This part joins a robot's first joint to its pedestal and brings in the supply. Datum: centre of the underside.

- Below: 216 mm square, 11.5 mm steel plate with four M8 threads on a 140 mm circle at 0, 90, 180 and 270°. Two 8 mm dowels on that circle, at 45 and 225°, stand 9 mm proud.
- Above: the joint's cup, bore 109 mm, 17.5 mm deep, rim 123 mm outside. Through its wall, 11 mm from the rim, come ten M4 screws at ±22, ±54, ±86, ±118 and ±150°, and four 5 mm pins at ±38 and ±134°.
- Panel socket: M20 shank 14 mm long, 24 mm flange; its 7 mm cable rises through the centre.
- Load: 650 N m, as twist or as tilt.
- Room: 200 mm diameter, 100 mm high.
- Dust and splashes; 300 a year.

Nearly everything here is round, so the foot is turned from 6061-T6 and then milled and drilled.

A 162 mm rim sits on the plate and flares up to a 126 mm neck. The shoulder is 69 mm up, and a 17 mm spigot enters the cup with 0.04 mm of play on the radius. Its wall is 6.5 mm: at 650 N m each of the four pins carries 3 kN and presses on it with about 92 MPa.

Tilt pulls a bolt with 4 x 650 / (4 x 0.14) = 4.6 kN, which an M8 bears. The bolts sit in four pockets open to the rim, with seats 20 mm up, so a straight key reaches them. One dowel enters a hole and the other a slot, so small errors of pitch do not jam them.

The socket's hole is tilted up by 30°, which turns the plug away from the plate. The centre is bored 96 mm wide, and 116 mm at the bottom.

The model, in FreeCAD:

```python
"""Foot."""

import math

import FreeCAD as App
import Part
from FreeCAD import Vector

FOOT_R, FOOT_RIM, FOOT_NECK, FOOT_HEIGHT, FOOT_FLARE = 81, 26, 62, 69, 48
FOOT_BORE, FOOT_BORE_DEPTH = 58, 28
FOOT_CIRCLE, FOOT_BOLT, FOOT_SEAT = 70, (8, 30), 20
POCKET_R, POCKET_FLANK = 7.5, 52
FOOT_DOWEL = (8, 16)
FOOT_DOWEL_DEPTH = 11
FOOT_DOWEL_ANGLES = (45, 225)
SOCKET_ANGLE, SOCKET_RISE, SOCKET_AT, SOCKET_THREAD, SOCKET_FACE = 61, 30, (65.5, 38), 20, 25
LEAD = 0.5  # lead-in chamfer
SPIGOT_PLAY = 0.04
DOWEL_PLAY = 0.01
SEAM_ANGLES = [side * a for a in (22, 54, 86, 118, 150) for side in (1, -1)]  # five a side: they fit one way only
DOWEL_SLOT = 2
CLEAR = {3: 3.4, 4: 4.5, 5: 5.5, 6: 6.6, 8: 9}


class LARGE:  # J1, J2, J3
    """One size of joint."""

    radius = 63
    seam = 16
    bright = 6
    spigot_r = 54.5
    spigot = 17
    port_bore = 48
    seam_screw = (4, 12)
    seam_pin = (5, 12)
    pin_angles = (38, 134, -134, -38)
    screw_z = (bright + seam) / 2


def polar(radius, angle):
    return radius * math.cos(math.radians(angle)), radius * math.sin(math.radians(angle))


def spaced(count, start=0):
    return [start + 360 * k / count for k in range(count)]


def radial(radius, angle, z, rise=0):
    """A place on a cylinder, its z pointing outward, or upward by the rise."""
    turn = App.Rotation(Vector(0, 0, 1), angle) * App.Rotation(Vector(0, 1, 0), 90 - rise)
    return App.Placement(Vector(*polar(radius, angle), z), turn)


FLIP = App.Placement(Vector(0, 0, 0), App.Rotation(Vector(1, 0, 0), 180))


def broken(profile):
    """A profile of (r, z) corners; a third number is that corner's chamfer."""
    points = []
    for k, (r, z, *chamfer_size) in enumerate(profile):
        for other in (profile[k - 1], profile[(k + 1) % len(profile)]) if chamfer_size else ():
            share = chamfer_size[0] / math.dist((r, z), other[:2])
            points.append((r + (other[0] - r) * share, z + (other[1] - z) * share))
        if not chamfer_size:
            points.append((r, z))
    return points


def bore(diameter, depth, place):
    """A plain hole from z = 0 of its place down."""
    return Part.makeCylinder(diameter / 2, depth, Vector(0, 0, -depth)).transformed(place.toMatrix())


def slotted(width, depth, place):
    """A dowel's slot from z = 0 of its place down, along x."""
    x, r = DOWEL_SLOT / 2, width / 2
    outline = Part.Wire([
        Part.LineSegment(Vector(-x, -r, 0), Vector(x, -r, 0)).toShape(),
        Part.Arc(Vector(x, -r, 0), Vector(x + r, 0, 0), Vector(x, r, 0)).toShape(),
        Part.LineSegment(Vector(x, r, 0), Vector(-x, r, 0)).toShape(),
        Part.Arc(Vector(-x, r, 0), Vector(-x - r, 0, 0), Vector(-x, -r, 0)).toShape(),
    ])
    return Part.Face(outline).extrude(Vector(0, 0, -depth)).transformed(place.toMatrix())


def spigot_profile(s, z=0):
    """The outside of a spigot that stands on a shoulder at z, and its end."""
    return [(s.spigot_r - SPIGOT_PLAY, z), (s.spigot_r - SPIGOT_PLAY, z + s.spigot, 2 * LEAD), (s.port_bore, z + s.spigot)]


def spigot_holes(s, z):
    depth = s.spigot_r - s.port_bore + 1
    screws = [bore(s.seam_screw[0], depth, radial(s.spigot_r, a, z + s.screw_z)) for a in SEAM_ANGLES]
    pins = [bore(s.seam_pin[0], depth, radial(s.spigot_r, a, z + s.screw_z)) for a in s.pin_angles]
    return screws + pins


FOOT_BOLT_ANGLES = spaced(4)
SOCKET_PLACE = radial(SOCKET_AT[0], SOCKET_ANGLE, SOCKET_AT[1], SOCKET_RISE)
FOOT_PROFILE = [  # the flare from the rim to the neck is an arc
    (LARGE.radius, FOOT_NECK), (LARGE.radius, FOOT_HEIGHT, LEAD), *spigot_profile(LARGE, FOOT_HEIGHT), (LARGE.port_bore, FOOT_NECK - 8),
    (FOOT_BORE, FOOT_BORE_DEPTH), (FOOT_BORE, 0, LEAD), (FOOT_R, 0, 2 * LEAD), (FOOT_R, FOOT_RIM)]


def flare():
    """The hollow arc from the rim up to the neck."""
    rim, neck = Vector(FOOT_R, 0, FOOT_RIM), Vector(LARGE.radius, 0, FOOT_NECK)
    chord = neck - rim
    sagitta = FOOT_FLARE - math.sqrt(FOOT_FLARE**2 - (chord.Length / 2) ** 2)
    inward = Vector(-chord.z, 0, chord.x) * (sagitta / chord.Length)
    return Part.Arc(rim, (rim + neck) * 0.5 + inward, neck).toShape()


def pocket_outline():
    """A bolt pocket of the foot: round at the bolt, opening toward the rim."""
    root = [(FOOT_CIRCLE - POCKET_R * math.sin(math.radians(POCKET_FLANK)), side * POCKET_R * math.cos(math.radians(POCKET_FLANK)))
            for side in (1, -1)]
    mouth = [(x + polar(40, POCKET_FLANK)[0], y + side * polar(40, POCKET_FLANK)[1]) for (x, y), side in zip(root, (1, -1))]
    return root, mouth


points = [Vector(r, 0, z) for r, z in broken(FOOT_PROFILE)]
outline = Part.Wire(Part.makePolygon(points).Edges + [flare()])
foot = Part.Face(outline).revolve(Vector(0, 0, 0), Vector(0, 0, 1), 360)

root, mouth = pocket_outline()
corners = [Vector(x, y, FOOT_SEAT) for x, y in (root[0], *mouth, root[1])]
round_end = Part.Arc(corners[-1], Vector(FOOT_CIRCLE - POCKET_R, 0, FOOT_SEAT), corners[0]).toShape()
pocket = Part.Face(Part.Wire(Part.makePolygon(corners).Edges + [round_end])).extrude(Vector(0, 0, FOOT_HEIGHT))
for a in FOOT_BOLT_ANGLES:
    foot = foot.cut(pocket.rotated(Vector(0, 0, 0), Vector(0, 0, 1), a))
for a in FOOT_BOLT_ANGLES:
    foot = foot.cut(bore(CLEAR[FOOT_BOLT[0]], FOOT_SEAT, radial(FOOT_CIRCLE, a, FOOT_SEAT, 90)))

hole, slot = (radial(FOOT_CIRCLE, a, 0, 90) * FLIP for a in FOOT_DOWEL_ANGLES)
foot = foot.cut(bore(FOOT_DOWEL[0] + 2 * DOWEL_PLAY, FOOT_DOWEL_DEPTH, hole))
foot = foot.cut(slotted(FOOT_DOWEL[0] + 2 * DOWEL_PLAY, FOOT_DOWEL_DEPTH, slot))

foot = foot.cut(bore(SOCKET_THREAD, 24, SOCKET_PLACE))
foot = foot.cut(bore(SOCKET_FACE, 12, SOCKET_PLACE * FLIP))

for tool in spigot_holes(LARGE, FOOT_HEIGHT):
    foot = foot.cut(tool)

result = foot.removeSplitter()
Part.show(result)
```
